At the front of a 25 V battery, bare copper links lie flat on the cell ends, and a bundle of wires crosses just ahead of them. This part keeps the two apart. Datum: the battery's centre, x to the right as seen from the front.

The six cells fill 57 x 38 mm, three across and two high, inside a shrunk wrap. One link covers x = -23 to 4, the other 10.7 to 23, both 13.5 mm up and down.

Wires must come through:
- at x = 25.3, the 3.4 mm plus lead, with a 1.3 mm wire just above it
- at x = 9, the 3.4 mm minus lead, with three 1.3 mm wires within 4 mm of its centre
- at x = -9.5, -14.5 and -24.3, one 1.3 mm wire each; the first comes through a 7 mm hole in the left link, the second is soldered to that link

The space ahead is later sealed round its edge with hot melt. Every millimetre of length counts. 2,000 a year.

Little length, 25 V and wires that may rub: fish paper 0.5 mm thick insulates, resists wear and takes adhesive. A steel-rule die cuts outline and openings in one stroke, and such a die is cheap enough for 2,000 a year.

The sheet is 56 x 33.6 mm with 8 mm corners. It stays inside the wrap and stands more than 3 mm beyond the links above and below, so a wire cannot slip round the edge onto copper.

Each group of wires has one opening. An 8 mm hole at x = 9 passes the minus lead and its three thin companions. A slot of 8 x 3 mm, centred at x = -12, serves two of the wires on the left. Notches in the two short sides, centred at x = ±25.3, take the plus lead with its thin wire and the last wire on the left. They open outward, so those wires can be laid in from the side.

The sheet alone does not part wires and copper everywhere: the round hole reaches x = 13 and bares 2.3 mm of the right link, and the slot bares 3 mm of the left one, from x = -16 to -13. Smaller openings would not cure this: the minus lead itself reaches x = 10.7, where the right link begins, and needs room to bend, and the solder joint on the left link needs room too. So once the wires are through, and while they still stand straight out, both openings are filled round them with hot melt, at least flush with the sheet's front (0.5 mm deep) and over the solder joint, until no metal shows. The minus lead is bent across while the melt round it is still soft, so that it keeps its room to bend, and is held until the melt has set; bent before the filling, it would hide the copper beside it from the nozzle. Any metal that the bend bares is covered again. The thin wires are bent across only when the melt has set.

The model, in CadQuery:

```python
"""Front insulator."""

import math
import cadquery as cq

CELL_D = 18.6
PITCH = CELL_D + 0.4  # each cell has a fish-paper sleeve
LINK_T = 0.3
LINK_EYES = 5
LEAD_D = 3.4
LEAD_OFFSET = 6.3
TAB_OFFSET, LEAD_X = LEAD_OFFSET + LEAD_D / 2, PITCH + LEAD_OFFSET
CARD_T = 0.5


def polar(radius, angle, about=(0, 0)):
    return about[0] + radius * math.cos(math.radians(angle)), about[1] + radius * math.sin(math.radians(angle))


def notch(x, r, mouth_x, mouth_r):
    """A notch round a lead at x, its flanks tangent to the lead's circle and to a larger one at mouth_x."""
    angle = 90 + math.degrees(math.asin((mouth_r - r) / (mouth_x - x)))
    return (
        cq.Workplane("XY")
        .moveTo(*polar(mouth_r, angle, (mouth_x, 0)))
        .lineTo(*polar(r, angle, (x, 0)))
        .threePointArc((x - r, 0), polar(r, -angle, (x, 0)))
        .lineTo(*polar(mouth_r, -angle, (mouth_x, 0)))
        .close()
        .extrude(CARD_T)
    )


CHANNEL = PITCH / 2
MINUS_X = PITCH - TAB_OFFSET - LINK_T - LEAD_D / 2
notched = True
holes = [(MINUS_X, 8, 8), (-CHANNEL - LINK_EYES / 2, LINK_EYES + 3, 3)]  # both bare some copper, so they are filled with hot melt round the wires

half = 1.5 * PITCH - 0.5
part = (
    cq.Workplane("XY")
    .box(2 * half, 2 * PITCH - 4.4, CARD_T, centered=(True, True, False))
    .edges("|Z")
    .fillet(8)
)
if notched:
    lead_notch = notch(LEAD_X, LEAD_D / 2 + 0.2, LEAD_X + 8, 7)
    part = part.cut(lead_notch).cut(lead_notch.mirror("YZ"))
    part = (
        part.edges("|Z")
        .filter(lambda e: abs(e.Center().y) < 6 and abs(e.Center().x) > half - 0.1)
        .fillet(1)
    )
for x, length, width in holes:
    hole = cq.Workplane("XY").center(x, 0)
    if length > width:
        hole = hole.slot2D(length, width)
    else:
        hole = hole.circle(width / 2)
    part = part.cut(hole.extrude(CARD_T))

result = part
```
